We need a shield round the rubber bellows at the foot of an ocean float. It also holds the floor on which the bellows' end plate rests. Measure from the foot, z up, in mm.

The cap above has a seat of 151.6 diameter from z = 222 to 240, then a shoulder of 173. Four M5 screws enter it at z = 230, at azimuths -38, 52, 142 and 232. The end plate, 151 across, slides from z = 5 to 157. A floor disc of 151.8 x 5 is welded in at the foot.

A cable connector with a sleeve of 23 diameter lies at z = 205. Its axis starts at radius 64, azimuth -85, and points toward azimuth 6. The cable must be tied down beside it.

Water has to follow the bellows in and out freely. Expect deck knocks and five years in the sea. Yearly need: 60.

Pressure is equal on both sides, so the guard needs toughness and no corrosion, not strength. Polypropylene pipe of 160 gives both and welds to its floor. It is bored true to 152, which leaves the sliding plate 0.5 mm all round.

Water passes through 28 holes of 6 mm, in four rows of seven. Every other row sits half a pitch lower, which spreads the holes over the height.

The connector leaves at a slant, about 54 degrees off square to the wall, so its 23 mm sleeve needs a wide opening. The window is a slot 72 wide and 26 high, centred at azimuth -61. It clears the sleeve by 1.5 mm above and below. Two 2.5 mm holes past the window's end, at azimuth -28 and z = 195 and 215, take a cord that lashes the cable down. They lie on the side to which the cable runs, since the connector's axis leaves the wall near azimuth -47, and there is free space behind the wall. A hole above the window, at z = 223, would open onto the cap's seat, which begins at z = 222, and no cord would get through. The foot's outer edge is rounded to 3 mm for handling on deck.

CAD program (FreeCAD, mm):

```python
"""Guard."""

import math
import FreeCAD as App
import Part
from FreeCAD import Vector

CLEAR = {2.5: 2.9, 3: 3.4, 4: 4.5, 5: 5.5, 6: 6.6}
GUARD_H = 240
GUARD_R = 80
GUARD_WALL = 4
GUARD_BORE_R = GUARD_R - GUARD_WALL
GUARD_SCREW_Z = 230
GUARD_SCREW_AZ = (-38, 52, 142, 232)
VENT_D, VENT_Z, VENT_PITCH, VENT_COUNT = 6, 52, 20.3, 7
VENT_AZ, VENT_ROWS, GUARD_FOOT_R = -82, 4, 3  # every other row lies half a pitch lower
WINDOW_AZ, WINDOW_Z, WINDOW_W, WINDOW_H = -61, 205, 72, 26
TIE_HOLE_AZ, TIE_HOLE_Z = -28, (195, 215)  # past the window's end and below the cap's seat, so that a cord passes


def polar(az, r, z=0):
    return Vector(r * math.cos(math.radians(az)), r * math.sin(math.radians(az)), z)


def radial(az, r, z):
    """A place whose z axis points away from the hull."""
    turn = App.Rotation(Vector(0, 0, 1), az) * App.Rotation(Vector(0, 1, 0), 90)
    return App.Placement(polar(az, r, z), turn)


def slot(width, height, depth):
    """A slot along y, extruded up from the XY plane."""
    r = height / 2
    y = width / 2 - r
    a, b, c, d = Vector(r, -y, 0), Vector(r, y, 0), Vector(-r, y, 0), Vector(-r, -y, 0)
    outline = Part.Wire([
        Part.LineSegment(a, b).toShape(),
        Part.Arc(b, Vector(0, y + r, 0), c).toShape(),
        Part.LineSegment(c, d).toShape(),
        Part.Arc(d, Vector(0, -y - r, 0), a).toShape(),
    ])
    return Part.Face(outline).extrude(Vector(0, 0, depth))


def guard_hole(az, z, d):
    return Part.makeCylinder(d / 2, GUARD_WALL + 2, polar(az, GUARD_R + 1, z), -polar(az, 1))


GUARD_HOLES = [*[guard_hole(VENT_AZ + 360 * row / VENT_ROWS, VENT_Z + (k - row % 2 / 2) * VENT_PITCH, VENT_D) for row in range(VENT_ROWS) for k in range(VENT_COUNT)],
               *[guard_hole(az, GUARD_SCREW_Z, CLEAR[5]) for az in GUARD_SCREW_AZ], *[guard_hole(TIE_HOLE_AZ, z, 2.5) for z in TIE_HOLE_Z]]

guard = Part.makeCylinder(GUARD_R, GUARD_H)
guard = guard.makeFillet(GUARD_FOOT_R, [e for e in guard.Edges if e.BoundBox.ZMax < 1])
guard = guard.cut(Part.makeCylinder(GUARD_BORE_R, GUARD_H + 2, Vector(0, 0, -1)))

window = slot(WINDOW_W, WINDOW_H, GUARD_R / 4 + 1)
window = window.transformed(radial(WINDOW_AZ, GUARD_R - GUARD_R / 4, WINDOW_Z).toMatrix())
guard = guard.cut(window)
guard = guard.cut(GUARD_HOLES)

result = guard
Part.show(result)
```
